- Each robot has three large leg drives; this is the piece that brings a drive's torque out to the next link. 120 a year.
- Datum: the drive's mounting face, z 0, with z outward.
- Output bearing: inner ring of 60 mm bore, front face at z 3. This part and a hub behind it, whose face is at z 0, must clamp the ring firmly.
- The gear's eight M8 screws, class 12.9, pass through on a 40 mm circle; their heads must not stand out.
- Next link: a plate 9.5 mm thick, its near face at z 25.5, centred on 80 mm, with eight M6 screws, class 12.9, on a 67 mm circle.
- An 80 mm shaft seal runs on the outside between z 3.8 and 6.8.
- Cable bush: 18 mm, in the middle.
- Peak torque 484 N m, both ways; nothing may slip.

Every surface that matters is round and must run true, so the flange is turned from 7075 in two chuckings, drilled on the mill and anodised.

The rear spigot is 59.97 mm across and ends at z 0.1. A 64 mm land meets the bearing's ring at z 3 while 0.1 mm still gapes between flange and hub, so the M8 screws always clamp the ring.

The rim is 79.97 mm in diameter up to z 27. It is the seal's running surface low down and the next plate's pilot for its last 1.5 mm.

A 54 mm well goes down to z 9. The M8 heads reach 53 mm across their circle and lie wholly inside it, on an 8.9 mm floor with an 18 mm hole for the bush. That leaves a 13 mm wall for the M6 threads, 14 mm deep.

Friction carries the torque: eight M6 at 14 kN and 0.15 give 8 x 14,000 x 0.15 x 0.0335 = 560 N m, above the 484. This needs their class 12.9: M6 of class 8.8 take only about 10 kN, and would slip at 400 N m.

The part in OpenSCAD (millimetres):

```openscad
// Output flange L. Its rim is the pilot of the next link.

$fn = 192;

eps = 0.01;

FIT = 0.03;  // play of a pilot in its bore
LEAD = 0.4;  // lead-in chamfer
CLEAR = 9;  // clearance holes, M8
PITCH = 1.0;  // M6
NIP = 0.1;  // the output bearing is up to 0.075 under its width: flange and cheek meet its rings first, and the screws close this gap behind them

roller = 60;  // inner diameter of the crossed roller bearing
pilot = 3;
nose = 27;
flange = 80;
well = 54;
z_floor = 9;
out_pcd = 67;
out = 6;
out_count = 8;
flex_pcd = 40;
flex_count = 8;
tube = 16;

bore = roller - FIT;
land = roller + 4;
way = tube + 2;

// Points evenly spaced on a circle.
function polar(radius, count, start = 0) =
    [for (k = [0 : count - 1]) radius * [cos(start + 360 * k / count), sin(start + 360 * k / count)]];

// The point at a distance from one spot towards another.
function toward(spot, other, distance) = spot + (other - spot) / norm(other - spot) * distance;

// Half section of a turned piece through corners [diameter, z] or [diameter, z, chamfer].
module profile(corners) {
    n = len(corners);
    spots = [for (c = corners) [c[0] / 2, c[1]]];
    polygon([
        for (k = [0 : n - 1])
            each len(corners[k]) > 2
                ? [for (other = [spots[(k + n - 1) % n], spots[(k + 1) % n]])
                      toward(spots[k], other, corners[k][2])]
                : [spots[k]]
    ]);
}

// Round holes that go down from a face.
module bores(face, points, diameter, depth) {
    for (p = points)
        translate([p[0], p[1], face - depth])
            cylinder(d = diameter, h = depth + eps);
}

// Blind threads, each with its tap drill three pitches deeper.
module tapped(face, points, size, depth) {
    bores(face, points, size, depth);
    bores(face, points, size - PITCH, depth + 3 * PITCH);
}

difference() {
    rotate_extrude()
        profile([
            [well, nose, LEAD],
            [flange - FIT, nose, LEAD],
            [flange - FIT, pilot + 0.4, 0.3],
            [land, pilot + 0.4],
            [land, pilot],
            [bore, pilot],
            [bore, NIP, LEAD],
            [way, NIP],
            [way, z_floor, 1],
            [well, z_floor]
        ]);
    bores(z_floor, polar(flex_pcd / 2, flex_count), CLEAR, z_floor);
    tapped(nose, polar(out_pcd / 2, out_count, 180 / out_count), out, 14);
}
```
